- In a hand feed's slow gear, this part passes the torque of three planet gears to the shaft. In direct gear it idles on the shaft.
- Datum: the shaft's shoulder, plus toward the front, in mm.
- Shaft: ground to 14.96; the shoulder is 26 wide. The sun gear begins at +20.5.
- Planets: at 120° on a radius of 27, their backs at +20.5. Their axles are 6 thick and are pressed in 8 deep from the front.
- Clutch: a 4 mm cross pin, 30 long, turns with the shaft. Its centre slides from −7.5 (direct gear) through −2.5 (free) to +2.5 (engaged), and should find its place within a quarter turn.
- Torque: 40 N × 50 mm × 4.5 = 9 N m.
- Room: radius 22 up to +10, then 41.
- Greased, turned by hand. 200 a year.

The carrier must both grip and idle on the same shaft. It is turned from continuous-cast iron bar, whose graphite lets the greased bore run on the ground journal without a bush. The bore is 15 mm, for 0.04 mm of play, and 20.3 mm long, which leaves 0.1 mm at each end.

The hub is 32 mm across, just over the length of the cross pin. Four notches in its back, 4.2 mm wide and 4.9 mm deep, take the pin at every quarter turn. Each of its two ends presses with 9,000 / (2 × 11.25) = 400 N. In the free position the pin stands 0.6 mm behind the hub.

The plate in front is 68 mm in diameter, so 4 mm of iron remain outside the axle holes. At 8.4 mm it is thick enough for their full 8 mm. The three holes are reamed through, and the plate's back clears the housing's floor by 2 mm.

CAD program (build123d, mm):

```python
"""Planet carrier. The shaft's shoulder is at z = 2, and +z points to the front."""

import math
from build123d import *

JOURNAL_D = 15
GEAR_MODULE = 1
SUN_TEETH = 24
PLANET_TEETH = 30
PLANET_R = GEAR_MODULE * (SUN_TEETH + PLANET_TEETH) / 2
CARRIER_Z = (2.1, 22.4)
CLUTCH_SLOT = 4.2
CLUTCH_NOTCH = 7
ADD = Mode.ADD
CUT = Mode.SUBTRACT
WAYS = {"+x": (1, 0, 0), "-x": (-1, 0, 0), "+y": (0, 1, 0), "-y": (0, -1, 0), "+z": (0, 0, 1), "-z": (0, 0, -1)}


def span(size):
    """From and to: given as a pair, or as one length about zero."""
    return tuple(sorted(size)) if isinstance(size, tuple) else (-size / 2, size / 2)


def polar(radius, angle, centre=(0, 0)):
    return centre[0] + radius * math.cos(math.radians(angle)), centre[1] + radius * math.sin(math.radians(angle))


def ring(radius, count, start=0, centre=(0, 0)):
    return [polar(radius, start + 360 * k / count, centre) for k in range(count)]


def outline(points):
    """A polygon; a third number rounds that corner, or chamfers it if it is negative."""
    with BuildSketch(mode=Mode.PRIVATE) as sketch:
        Polygon(*[p[:2] for p in points], align=None)
        for u, v, size in (p for p in points if any(p[2:])):
            (fillet if size > 0 else chamfer)(sketch.vertices().sort_by_distance((u, v, 0))[0], abs(size))
    return sketch.sketch


def disc(d, at=(0, 0)):
    """A circle, or one at each of a list of places."""
    with BuildSketch(mode=Mode.PRIVATE) as sketch:
        with Locations(*(at if isinstance(at, list) else [at])):
            Circle(d / 2)
    return sketch.sketch


def across(axis, level):
    """Where a sketch lies: it is drawn in (y, z) for x, (x, z) for y and (x, y) for z."""
    return {"x": Plane.YZ.offset(level), "y": Plane.XZ.offset(-level), "z": Plane.XY.offset(level)}[axis].location


def prism(axis, sketch, along, mode=ADD):
    """Extrudes a sketch or polygon along an axis."""
    start, end = span(along)
    extrude(across(axis, start) * (outline(sketch) if isinstance(sketch, list) else sketch), amount=end - start, dir=WAYS["+" + axis], mode=mode)


def rod(axis, d, along, at=(0, 0), mode=ADD):
    prism(axis, disc(d, at), along, mode)


def bore(axis, d, along, at=(0, 0)):
    rod(axis, d, along, at, CUT)


def turned(profile, mode=ADD, place=Location(), arc=360):
    """Revolves a profile of (radius, z) about the z of a place."""
    section = Plane.XZ.location * (outline(profile) if isinstance(profile, list) else profile)
    revolve(place * section, Axis.Z.located(place), arc, mode=mode)


def notches(radius, count, size, along, arc=360, start=0, axis="z", at=(0, 0)):
    """Radial cuts of (depth both ways, width) round an axis: ticks, flutes, spanner slots."""
    with BuildSketch(mode=Mode.PRIVATE) as sketch:
        with Locations(at):
            with PolarLocations(radius, count, start, arc, endpoint=arc < 360):
                Rectangle(*size)
    prism(axis, sketch.sketch, along, CUT)


(back, face), r = CARRIER_Z, JOURNAL_D / 2
with BuildPart() as carrier:
    turned([(r, back, -0.5), (16, back, -0.5), (16, 14, 1), (34, 14, -0.5), (34, face, -0.5), (r, face, -0.5)])
    notches(12, 4, (12, CLUTCH_SLOT), (back, CLUTCH_NOTCH))
    bore("z", 6, (14, face), ring(PLANET_R, 3))

result = carrier.part
```
